The cooking surface of a hanging grill is a row of 38 parallel stainless 304 rods, 4 mm thick at 18.5 mm pitch, fixed at their ends to a round rim of 706 mm inside diameter. The longest spans the full width. A pan on a few rods would make them sag away from their neighbours.

Add one member across their middles that ties them together; 3,000 a year. Datum is the centre of the grate, at the rods' underside. The outermost rods' centres lie 342 mm to either side. The member goes below the rods, so that the cooking surface stays flat, and need not reach the rim.

The grate is rated for 300 N, about 30 kg, spread evenly. This piece sits nearest the flames and is scrubbed with the rest, bare.

This piece spreads load by being stiffer than the rods it ties. A 6 mm round bar has (6/4)⁴ = 5 times the bending stiffness of a 4 mm one, and is still easy to scrub round.

It is 304 like the rods, so the welds stay rustproof, and it is resistance welded to all 38 of them. Straightened rod is cut to 692.5 mm. That carries it 4 mm past the centres of the outermost rods, enough to weld them fully, and leaves almost 7 mm to the rim at each end. A 0.5 mm chamfer takes off the cut edges, which would otherwise catch hands and cloths. The whole grate is then passivated.

It doesn't rest on the rim, so it shares load between rods but carries none to the rim itself. A heavy pot in the middle remains the grate's hardest case.

The model, in CadQuery:

```python
"""Cross bar. x runs along it, across the rods; the origin is the middle of its axis, 3 mm below the datum at the rods' underside."""

import cadquery as cq

BAR_D = 4
BAR_PITCH = 18.5
BAR_PAIRS = 19
CHAMFER = 0.5
CROSS_BAR_D = 6  # spreads a load over the rods, which lie on it
BAR_Y = {k: (k - 0.5) * BAR_PITCH for k in range(1, BAR_PAIRS + 1)}
CROSS_BAR_L = 2 * (BAR_Y[BAR_PAIRS] + BAR_D)

result = (
    cq.Workplane("YZ")
    .circle(CROSS_BAR_D / 2)
    .extrude(CROSS_BAR_L / 2, both=True)
    .faces("<X or >X")
    .edges()
    .chamfer(CHAMFER)
)
```
